The strainer of a drone's spray tank sits in a cup that crews unscrew by hand after each day's work. We need the seal between this cup and the tank's outlet.

The cup has an M30 x 2 male thread. Under the thread is a smooth neck, 27.2 mm across and 3 mm high, and then a flat flange 37.2 mm across. The outlet's rim comes down on that flange; it is flat, 30 mm inside and 35.2 outside. The seal must stay on the cup when it comes off.

It sees only the tank's own head, under 0.1 bar, and slight suction from the pumps, but it sits in crop chemicals all day. Hand force must be enough to close it. The yearly need is 4,000.

Both faces are flat and the pressure is small, so a flat ring does the job. It is cut from FKM sheet on a steel-rule die; FKM stands up to most crop chemicals.

The inside is 26.8 mm, slightly under the neck's 27.2 mm. The ring has to stretch by about an eighth to pass the 30 mm thread, then grips the neck and can't fall off in the field. The outside is 36 mm, so it covers the whole rim and stays within the flange.

At 1.5 mm thick it fits in the 3 mm neck, below the thread. The rim presses a band only 2.6 mm wide, so a hand can squeeze the sheet by a fifth, to 1.2 mm.

CAD program (build123d, mm):

```python
"""Cup seal."""

from build123d import *

Z = Vector(0, 0, 1)
CUP_RELIEF = (27.2, 3)
CUP_SEAL_T = 1.5


def box(u0, u1, v0, v1):
    return [(u0, v0), (u1, v0), (u1, v1), (u0, v1)]


def outline(points, radius=0):
    area = sum(a[0] * b[1] - a[1] * b[0] for a, b in zip(points, [*points[1:], points[0]]))
    with BuildSketch() as sketch:
        Polygon(*(points if area > 0 else points[::-1]), align=None)
        if radius:
            fillet(sketch.vertices(), radius)
    return sketch.face()


def turned(profile, at=(0, 0, 0), way=Z, corners=(), mode=Mode.ADD):
    """Revolves a profile of (radius, height); corners lists (index, radius) of those that are rounded."""
    face = outline(profile)
    for index, radius in corners:
        face = face.fillet_2d(radius, [face.vertices().sort_by_distance((*profile[index], 0))[0]])
    add(Plane(at, z_dir=way) * Solid.revolve(Plane.XZ * face, 360, Axis.Z), mode=mode)


def tube(at, way, d, bore, length, mode=Mode.ADD):
    turned(box(bore / 2, d / 2, 0, length), at, way, mode=mode)


with BuildPart() as part:
    tube((0, 0, 0), Z, 36, CUP_RELIEF[0] - 0.4, CUP_SEAL_T)

result = part.part
```
